This part closes a server power module from above and lets its cooling air in at the rear. Coordinates run from the module's left side, service face and underside, in mm.

- Envelope 73.5 x 185, top at most 40.
- Tray walls: outer faces at x = 0.9 and 72.6 behind y = 30 and above z = 29.7, full width below, top at 37.3. In front of that they are full width and end at 33. Right-wall tabs, 8.4 long, rise to 38.8 at y = 76 and 174.
- M3 screws, 90° heads 5.5 x 1.1, in threads with mouths countersunk to 4: z = 33.6 at left y = 45, 160 and right y = 160; one from above at (68.1, 5.6).
- Fan: x 2.2 to 42.2, y 1.2 to 29.2, up to z = 40, corners rounded to radius 4 as seen from the front.
- Inlet body, 19.8 wide at x = 53.9, top at 34.1: must not lift.
- Board leaving the rear: top at 8.4.
- Earthing spring under the roof: four 4.6 wide fingers, 4.65 and 12.7 either side of centre, rising at y 43 to 55; two 2.9 holes, 15 apart, at y = 61.
- Airflow 3.5 l/s. Labels must not rub.
- 200,000 yearly.

Everything here can be bent from one sheet, so the cover is 0.8 mm galvanised DX51D from a progressive die.

Its skirts lap outside the tray walls down to z = 29.8, with 0.1 mm play a side. Notches 9 mm long take the tabs. The roof lies at 39 mm, and a window lets the taller fan through.

The rear edge folds down into a grille that ends at 10.4 mm, 2 mm above the board. Its 28 openings of 7.9 x 5.6 mm give about 12 cm², so the air enters at 2.9 m/s.

At the front a lip folds down to 34.3 mm and stops the inlet 0.2 mm above its seat.

Four windows, 5.7 mm wide, let the spring fingers rise with 0.55 mm a side. Two hollow pegs drawn from the roof pass through the spring and are flared over it, which saves rivets. A recess 0.3 mm deep keeps the large label below the roof.

The model, in CadQuery:

```python
"""Cover."""

import cadquery as cq

W, L, H = 73.5, 185, 39
T, R = 0.8, 0.7  # sheet, inside bend radius
BEND = T + R
RELIEF = 1
STEP_Y = 30
WALL_H, LIP_H, SKIRT_Z = 33, 37.3, 29.8
KEY_YS = (76, 174)
KEY_L = 8.4
NOTCH_W = 2.4
GRILLE_Z = 10.4
VENT_W, VENT_H, VENT_PITCH, VENT_COUNT = 7.9, 5.6, (9.66, 6.9), (7, 4)
RECESS_X, RECESS_DEPTH = 7, 0.3
RECESSES = [(59.5, 79, 170), (47, 70, 76.5)]  # width, front and rear; a land parts the two under the smaller label
HEAD_D = 5.5
HEAD_HOLE = 4.35
HEAD_CONE = 90
TOP_SCREW = (68.1, 5.6)
SIDE_SCREW_Z, LEFT_SCREW_YS, RIGHT_SCREW_YS = 33.6, (45, 160), (160,)
PANEL_T = 1.2
FAN_L = 28
FAN_X = 22.2
FAN_WINDOW = 39.6
WINDOW_L = PANEL_T + FAN_L + 0.4
INLET_X = 53.9
INLET_Z = 20.6
INLET_BODY = (19.8, 27)
INLET_PLAY = 0.2
SPRING_T = 0.15
FINGER_XS = (-12.7, -4.65, 4.65, 12.7)
WINDOW = (5.7, 12.2)
WINDOW_Y = 49.1
PEG_Y, PEG_PITCH, PEG_D, FLARE_D, FLARE_T = 61, 15, 2, 3.6, 0.3


def block(xs, ys, zs):
    """A box between limits."""
    size = [max(v) - min(v) for v in (xs, ys, zs)]
    return cq.Workplane("XY", origin=(min(xs), min(ys), min(zs))).box(*size, centered=False)


def about(middle, size):
    return middle - size / 2, middle + size / 2


def flange(x, width, y, inward, bottom):
    """A strip bent down from the top sheet, with its outer face at y."""
    return (
        cq.Workplane("YZ", origin=(x, 0, 0))
        .moveTo(y + inward * 3, H)
        .lineTo(y + inward * BEND, H)
        .tangentArcPoint((y, H - BEND), relative=False)
        .lineTo(y, bottom)
        .lineTo(y + inward * T, bottom)
        .lineTo(y + inward * T, H - BEND)
        .tangentArcPoint((y + inward * BEND, H - T), relative=False)
        .lineTo(y + inward * 3, H - T)
        .close()
        .extrude(width)
    )


top, lip_w = H - T / 2, INLET_BODY[0] - 0.2

cover = block((0, W), (0, L), (SKIRT_Z, H)).edges("|Y and >Z").fillet(BEND)
cover = cover.cut(block((T, W - T), (0, L), (SKIRT_Z, H - T)).edges("|Y and >Z").fillet(R))
cover = (
    cover.cut(block((0, W), (0, STEP_Y + 0.2), (0, WALL_H)))
    .cut(block(about(FAN_X, FAN_WINDOW), (0, WINDOW_L), (H - T, H)))
    .cut(block((FAN_X, INLET_X + lip_w / 2 + RELIEF), (0, BEND), (H - T, H)))
)
cover = (
    cover.edges("|Z")
    .edges(cq.selectors.NearestToPointSelector((FAN_X + FAN_WINDOW / 2, BEND, top)))
    .fillet(1.5)
)

# Lip that holds the inlet down
cover = cover.union(flange(INLET_X - lip_w / 2, lip_w, 0, 1, INLET_Z + INLET_BODY[1] / 2 + INLET_PLAY))
cover = cover.cut(block(about(INLET_X, 9), (0, 2.2), (36.2, H)))

# Rear grille
cover = cover.cut(block((BEND, W - BEND), (L - BEND, L), (H - T, H)))
for x in (BEND, W - BEND - T):
    cover = cover.cut(block((x, x + T), (L - BEND - RELIEF / 2, L), (H - T, H)))
cover = cover.union(flange(BEND + T, W - 2 * (BEND + T), L, -1, GRILLE_Z))
vents = (
    cq.Workplane("XZ", origin=(W / 2, L, H - T - VENT_H / 2 - 1.5 * VENT_PITCH[1]))
    .rarray(*VENT_PITCH, *VENT_COUNT)
    .rect(VENT_W, VENT_H)
    .extrude(BEND + 0.1)
    .edges("|Y")
    .fillet(0.5)
)
vent_tops = (
    cq.Workplane("XZ", origin=(W / 2, L, H - 1))
    .rarray(VENT_PITCH[0], 1, VENT_COUNT[0], 1)
    .rect(VENT_W, 2)
    .extrude(BEND + 0.1)
)
cover = cover.cut(vents).cut(vent_tops)

for y in KEY_YS:
    cover = cover.cut(block((W - NOTCH_W, W), about(y, KEY_L + 0.6), (LIP_H - 0.3, H)))

windows = (
    cq.Workplane("XY", origin=(W / 2, WINDOW_Y, H))
    .pushPoints([(x, 0) for x in FINGER_XS])
    .rect(*WINDOW)
    .extrude(-T)
    .edges("|Z")
    .fillet(0.5)
)
cover = cover.cut(windows)

# Recess for the labels
for width, front, rear in RECESSES:
    outline = cq.Sketch().rect(width, rear - front).vertices().fillet(1)
    dish = (
        cq.Workplane("XY", origin=(RECESS_X + width / 2, (front + rear) / 2, -RECESS_DEPTH))
        .placeSketch(outline)
        .extrude(RECESS_DEPTH, taper=-45)
    )
    cover = cover.union(dish.translate((0, 0, H - T))).cut(dish.translate((0, 0, H)))

# Countersunk screws in the top and the sides
for plane, points in (
    (cq.Workplane("XY", origin=(0, 0, H)), [TOP_SCREW]),
    (cq.Workplane("ZY", origin=(0, 0, SIDE_SCREW_Z)), [(0, y) for y in LEFT_SCREW_YS]),
    (cq.Workplane("YZ", origin=(W, 0, SIDE_SCREW_Z)), [(y, 0) for y in RIGHT_SCREW_YS]),
):
    cover = cover.copyWorkplane(plane).pushPoints(points).cskHole(HEAD_HOLE, HEAD_D, HEAD_CONE, depth=T)

# Hollow pegs, flared over the grounding spring
peg_l = T + SPRING_T + FLARE_T
peg_points = [(W / 2 + s * PEG_PITCH / 2, PEG_Y) for s in (-1, 1)]
pegs = cq.Workplane("XY", origin=(0, 0, H)).pushPoints(peg_points).circle((PEG_D + T) / 2).extrude(-peg_l)
flares = cq.Workplane("XY", origin=(0, 0, H - peg_l)).pushPoints(peg_points).circle(FLARE_D / 2).extrude(FLARE_T)
bores = cq.Workplane("XY", origin=(0, 0, H)).pushPoints(peg_points).circle(PEG_D / 2).extrude(-peg_l)
cover = cover.union(pegs).union(flares).cut(bores)

result = cover
```
